A conveyor deck hangs on four short legs, each clamped beside a fixed post so that the deck's height can be set. Heights are from the leg's lower end, in mm.

- Post: 30 x 80 profile with 8 mm T-slots in all faces. The leg lies against one 80 mm face, and its narrow faces must be flush with the post's.
- Two clamp plates bridge the narrow faces from 0 to 90, with M8 bolts on the leg's centreline at 15 and 75, into nut bars 15 wide, 8 thick and 76 long.
- An M8 bolt passes through leg and joint at 15, mid-width.
- A bracket under the leg takes two M8 screws, 21 each side of the middle.
- The deck's hanger bolts to the outer 80 mm face with M8 at 53 and 92, adjustable upward by 20. Its 3 mm flange reaches over the leg's top, under the deck, which starts at 129.

Load: 350 N down. 800 a year.

The leg needs T-slots in both narrow faces for the clamp and in the outer face for the hanger, and its narrow faces must match the post's. The post's own profile, 30 x 80 mm in 6063, has all that. So the leg is a sawn length of it, with no further stock to keep.

It is 120 mm long. That covers the 90 mm clamp plates and the upper hanger bolt at 92 mm with room for its nut, and stays 6 mm below the hanger's flange. With the hanger 20 mm up, that bolt sits at 112 mm. Its nut, which reaches 13 mm above the bolt, then sticks out by 5 mm, but the slot still grips it for 8 mm above the bolt and 7 mm below.

Two cores in the section, 21 mm each side of the middle, are already at tapping size. They are threaded M8, 20 mm deep, at the lower end for the bracket's screws.

The only other cut is a 9 mm cross hole at 15 mm. The slots in the two wide faces leave just a 4 mm web there, so drilling is short. But the drill is wider than their 8.2 mm mouths: it shaves 0.4 mm off each lip and has no metal at its centre to start on, so it needs a guide bush. The leg is then anodised.

CAD program (build123d, mm):

```python
"""Leg."""

from functools import cache
from build123d import *

CLEAR = {3: 3.4, 4: 4.5, 5: 5.5, 6: 6.6, 8: 9}  # ISO 273 clearance holes
PROFILE, PROFILE_R, PROFILE_WALL, CORE_V = (30, 80), 2, 2.5, 21
SLOT_8 = (8.2, 2.2, 16, 13)
TAP_DRILL, PORT_THREAD = {4: 3.3, 6: 5, 8: 6.8}, {4: 12, 6: 18, 8: 20}
LEG_Z = 525
LEG_H = 120
TIE_Z = 540
PLAN = Plane.XY
SIDE = Plane.YZ
CUT = Mode.SUBTRACT


def discs(plane, centres, d):
    with BuildSketch(plane) as sketch:
        with Locations(*centres):
            Circle(d / 2)
    return sketch.sketch


def boxes(plane, *spans, r=0):
    """Rectangles (u0, u1, v0, v1), merged, with corners of radius r."""
    with BuildSketch(plane) as sketch:
        for u0, u1, v0, v1 in spans:
            with Locations(((u0 + u1) / 2, (v0 + v1) / 2)):
                Rectangle(abs(u1 - u0), abs(v1 - v0))
        if r:
            fillet(sketch.vertices(), r)
    return sketch.sketch


def outline(plane, corners):
    """A polygon; a corner (u, v, r) is rounded."""
    with BuildSketch(plane) as sketch:
        Polygon(*[c[:2] for c in corners], align=None)
        for u, v, r in (c for c in corners if len(c) > 2):
            fillet(sketch.vertices().sort_by_distance((u, v, 0))[0], r)
    return sketch.sketch


def tee_slot(slot, face, angle):
    """A T-slot in the face that lies `face` from the middle, toward `angle`."""
    mouth, lip, width, depth = slot
    half = [(face + 1, mouth / 2), (face - lip, mouth / 2), (face - lip, width / 2), (face - depth, width / 2, 0.5)]
    return outline(PLAN.rotated((0, 0, angle)), [*half, *[(u, -v, *r) for u, v, *r in half[::-1]]])


def both_ends(points):
    return [*points, *[(-x, -y) for x, y in points]]


CORNERS = [(sx, sy) for sx in (1, -1) for sy in (-1, 1)]


@cache
def post_section():
    (w, h), wall = PROFILE, PROFILE_WALL
    inner, outer = SLOT_8[2] / 2 + wall, h / 2 - SLOT_8[3] - wall
    with BuildSketch() as section:
        RectangleRounded(w, h, PROFILE_R)
        for face, angle in ((w / 2, 0), (h / 2, 90), (w / 2, 180), (h / 2, 270)):
            add(tee_slot(SLOT_8, face, angle), mode=CUT)
        add(boxes(PLAN, *[(a * 6.5, a * (w / 2 - wall), b * inner, b * outer) for a, b in CORNERS], r=1), mode=CUT)
        add(discs(PLAN, both_ends([(0, CORE_V)]), TAP_DRILL[8]), mode=CUT)
    return section.sketch


with BuildPart() as leg:
    extrude(post_section(), LEG_H)
    extrude(discs(PLAN, both_ends([(0, CORE_V)]), 8), PORT_THREAD[8], mode=CUT)
    extrude(discs(SIDE, [(0, TIE_Z - LEG_Z)], CLEAR[8]), PROFILE[0] / 2, both=True, mode=CUT)

result = leg.part
```
